A 48 g desk robot stands on three of these, so we need 90,000 a year. The user must be able to push one in and pull it off by hand, and it should grip a smooth desk without marking it.

Take the flat seat on the robot's underside as datum. The seat is 7 mm across, sunk by up to 1.2 mm into the underside, and lies 6.5 mm above the desk. At the two rear feet its outer side ends 3 mm from the middle. From its middle a round hole goes straight up, narrowing from 3.6 mm to 2.9 mm over 3.1 mm. Past the hole there is free room 3.9 mm across and 1.9 mm high. The material round the hole is rigid plastic.

When someone leans on the robot with 100 N, 3 mm behind its middle, the most loaded foot takes 38 N straight down.

Grip, and a barb that must squeeze through a hole, both call for a soft material, so the foot is injection moulded in TPE. The mould parts along the axis, which leaves no undercut at the barb.

The peg follows the hole's taper with 0.1 mm clear a side. Only the 3.5 mm barb rubs, squeezed by 0.3 mm a side at the narrow end. It opens out 0.2 mm past the hole, and a 2.3 mm nose leads it in.

The shoulder, 6.7 mm across, carries the load into the seat, so the peg doesn't. Below it the body is 7 mm across, with a rounded lower edge and a 4.1 mm flat tip. At 38 N the tip sees 38/13.2 = 2.9 MPa and will flatten; how far, and the force to pull the foot off, must be tested.

CAD program (CadQuery, mm):

```python
"""Foot. z = 0 is the desk, z points up, and the seat on the robot's underside is at z = 6.5."""

import cadquery as cq

CENTRE_Z = 27  # centre of the ball-shaped robot, over the desk
UNDER = 20.5  # the foot's seat, below the ball's centre
PLAY = 0.1  # a side, between moulded pieces
FOOT_D, FOOT_TOP_D, FOOT_EDGE, TIP_D, TIP_FLAT_D, TIP_H = 7, 6.7, 0.9, 5, 4.1, 0.7
FOOT_H = CENTRE_Z - UNDER
MOUTH_D, SOCKET_D, BARB_D, BARB_L, NOSE_D = 3.6, 2.9, 3.5, 1.8, 2.3  # the peg clears its tapered socket, so only the thin barb rubs on the way in
TONGUE_Z = -18.7
TONGUE_H = 1.3
RIM_TOP = TONGUE_Z + TONGUE_H
PEG_L = UNDER + RIM_TOP + BARB_L

top = FOOT_H + PEG_L
neck = top - BARB_L + 2 * PLAY
profile = [
    (0, 0), (TIP_FLAT_D / 2, 0), (TIP_D / 2, TIP_H), (FOOT_D / 2, TIP_H + 0.2), (FOOT_D / 2, FOOT_H / 2), (FOOT_TOP_D / 2, FOOT_H), (MOUTH_D / 2 - PLAY, FOOT_H),
    (SOCKET_D / 2 - PLAY, neck), (BARB_D / 2, neck + 0.1), (NOSE_D / 2 + PLAY, neck + 0.6), (NOSE_D / 2, top), (0, top),
]
foot = (
    cq.Workplane("XZ")
    .polyline(profile)
    .close()
    .revolve(360, (0, 0, 0), (0, 1, 0))
    .edges("%CIRCLE")
    .edges(cq.selectors.RadiusNthSelector(-1))
    .edges("<Z")
    .fillet(FOOT_EDGE)
)

result = foot
```
